A robot carries its brush head on two brackets at its nose, which also guide the head up and down. This is the left one; the right is its mirror image.

Datum: x forward from the nose, y inboard from the face on which the head bears, z up from the ground.
- Nose: flat from z 40 to 122, with M6 nuts at y 22 and 40, z 65 and 111.
- The head is a weldment; the bracket must adjust to it sideways by at least 1 mm each way.
- A guide tongue, 12 mm wide and 44 mm tall, passes through the bracket at x 53. Its middle is at z 62 and moves 22 mm up and 8 mm down.
- An M6 height screw hangs from the bracket at x 73, y 16, with its head seated at z 122.
- Load: 200 N down, 20 N up, 30 N m of pitching.
- Steps of 10 mm must pass beneath.
- Outdoors, wet; 150 a year.

Three surfaces are needed: one on the nose, one beside the head, and one under the height screw's head. A single sheet with two bends gives all three, with every opening cut in the flat but the screw's hole. I use 4 mm 5052, which bends well and stands water, and powder-coat it.

The upright web carries the head. Its slot is 44 + 22 + 8 = 74 mm long, so its ends are also the travel stops. At 12.3 mm wide it leaves the tongue 0.3 mm of play. The slot must be masked from the powder: a coat of 0.06 to 0.1 mm on each edge would take 0.12 to 0.2 mm of that, and bare 5052 stands water. The tongue's long flanks pass the pitching moment to the web edgeways, where sheet is stiff.

The foot, 64 mm tall, takes four bolts. Its holes are slots, 3 mm longer than the bolts need, which gives 1.5 mm each way to suit the welded head.

At the top a 20 mm wide tab is folded inward under the height screw's head; its hole is drilled after bending. The web ends 25 mm above the ground, clear of a 10 mm step.

The part in FreeCAD (millimetres):

```python
"""Head bracket. The left one; y = 0 is the face that the head bears on, and y points outboard here. x counts from the robot's middle, so the nose lies at 309."""

import math

import FreeCAD as App
import Part
from FreeCAD import Vector

BEND_R = {1.5: 1.5, 2: 2, 3: 4, 4: 5}  # inner bend radius for each sheet
CLEAR = {3: 3.4, 4: 4.5, 5: 5.5, 6: 6.6, 8: 9, 10: 10.5}
NOSE = 309
MOUNT_Y, MOUNT_Z, MOUNT_T, MOUNT_H, MOUNT_FOOT = 111, 88, 4, 64, 51
MOUNT_SLOT = 3
MOUNT_HOLES = [(y, z) for y in (71, 89) for z in (MOUNT_Z - 23, MOUNT_Z + 23)]
LIFT, DROP = 22, 8  # up until the bristles are clear of the glass, down for their wear
TONGUE_X = 362
TONGUE_Z = 62
TONGUE_W = 12
TONGUE_L = 44
TONGUE_PLAY = 0.3
HEIGHT_X, HEIGHT_Y, TAB_Z, TAB_W, TAB_L = 382, 95, 122, 20, 25  # the height screw hangs in the bracket's tab
BRACKET_LOW, BRACKET_CHEEK = 25, 15


def left_of(path, t):
    """The corners of a path that runs t to the left of this one."""
    ways = [(b - a).normalize() for a, b in zip(path, path[1:])]
    lefts = [Vector(-w.y, w.x, 0) for w in ways]
    return [path[0] + lefts[0] * t, *(p + (a + b) * (t / (1 + a.dot(b))) for p, a, b in zip(path[1:], lefts, lefts[1:])), path[-1] + lefts[-1] * t]


def strip(path, t):
    """Section of bent sheet, t thick, that lies to the left of the path."""
    near = [Vector(x, y, 0) for x, y in path]
    far = left_of(near, t)
    ways = [b - a for a, b in zip(near, near[1:])]
    near_side, far_side = [(near[0].x, near[0].y)], [(far[0].x, far[0].y)]
    for p, q, a, b in zip(near[1:], far[1:], ways, ways[1:]):
        outer, inner = BEND_R[t] + t, BEND_R[t]
        near_r, far_r = (outer, inner) if a.cross(b).z > 0 else (inner, outer)
        near_side.append((p.x, p.y, near_r))
        far_side.append((q.x, q.y, far_r))
    near_side.append((near[-1].x, near[-1].y))
    far_side.append((far[-1].x, far[-1].y))
    return outline(*near_side, *far_side[::-1])


def outline(*corners):
    """A flat outline through corners (x, y) or (x, y, radius)."""
    points = [Vector(c[0], c[1], 0) for c in corners]
    starts, ends, arcs = [], [], []
    for i, c in enumerate(corners):
        p = points[i]
        if len(c) == 2:
            starts.append(p)
            ends.append(p)
            arcs.append(None)
            continue
        r = c[2]
        a = (points[i - 1] - p).normalize()
        b = (points[(i + 1) % len(points)] - p).normalize()
        half = math.acos(a.dot(b)) / 2
        start, end = p + a * (r / math.tan(half)), p + b * (r / math.tan(half))
        middle = p + (a + b).normalize() * (r / math.sin(half) - r)
        starts.append(start)
        ends.append(end)
        arcs.append(Part.Arc(start, middle, end).toShape())
    edges = []
    for i, arc in enumerate(arcs):
        edges.append(Part.LineSegment(ends[i - 1], starts[i]).toShape())
        if arc:
            edges.append(arc)
    return Part.Face(Part.Wire(edges))


def slot(p, q, r, way):
    """A slot of radius r with its end centres at p and q, as deep as way."""
    along = (q - p).normalize()
    side = way.cross(along).normalize() * r
    edges = [
        Part.LineSegment(p + side, q + side).toShape(),
        Part.Arc(q + side, q + along * r, q - side).toShape(),
        Part.LineSegment(q - side, p - side).toShape(),
        Part.Arc(p - side, p - along * r, p + side).toShape(),
    ]
    return Part.Face(Part.Wire(edges)).extrude(way)


def height_hole(s):
    """Where the height screw hangs in a bracket's tab."""
    return Vector(HEIGHT_X, s * (HEIGHT_Y - MOUNT_Y), TAB_Z)


low, high, brow = MOUNT_Z - MOUNT_H / 2, MOUNT_Z + MOUNT_H / 2, TAB_Z - BEND_R[MOUNT_T] - MOUNT_T
heel, cheek, front = NOSE + 18, TONGUE_X + BRACKET_CHEEK, HEIGHT_X + TAB_W / 2

bracket = strip([(front, 0), (NOSE, 0), (NOSE, -MOUNT_FOOT)], MOUNT_T).extrude(Vector(0, 0, TAB_Z))

side_view = outline((NOSE, low), (heel, low, 6), (TONGUE_X - BRACKET_CHEEK, BRACKET_LOW, 8), (cheek, BRACKET_LOW, 8), (cheek, MOUNT_Z - 4, 6), (front, MOUNT_Z + 12, 6), (front, brow),
                    (heel + 14, brow, 6), (heel, high, 6), (NOSE, high))
side_view.Placement = App.Placement(Vector(0, MOUNT_FOOT, 0), App.Rotation(Vector(1, 0, 0), 90))
bracket = bracket.common(side_view.extrude(Vector(0, -2 * MOUNT_FOOT, 0)))

tab = strip([(0, brow - 5), (0, TAB_Z), (-TAB_L, TAB_Z)], MOUNT_T)
tab.Placement = App.Placement(Vector(front - TAB_W, 0, 0), App.Rotation(Vector(1, 1, 1), 120))  # x to y, y to z
bracket = bracket.fuse(tab.extrude(Vector(TAB_W, 0, 0))).removeSplitter()

tongue_r = (TONGUE_W + TONGUE_PLAY) / 2
tongue_mid = Vector(TONGUE_X, 0, TONGUE_Z + (LIFT - DROP) / 2)
tongue_half = Vector(0, 0, (TONGUE_L + LIFT + DROP) / 2 - tongue_r)
cuts = [slot(tongue_mid - tongue_half, tongue_mid + tongue_half, tongue_r, Vector(0, -MOUNT_T, 0))]
for y, z in MOUNT_HOLES:
    middle, half = Vector(NOSE, y - MOUNT_Y, z), Vector(0, MOUNT_SLOT / 2, 0)
    cuts.append(slot(middle - half, middle + half, CLEAR[6] / 2, Vector(MOUNT_T, 0, 0)))
cuts.append(Part.makeCylinder(CLEAR[6] / 2, MOUNT_T, height_hole(1), Vector(0, 0, -1)))
for c in cuts:
    bracket = bracket.cut(c)

result = bracket.removeSplitter()
Part.show(result)
```
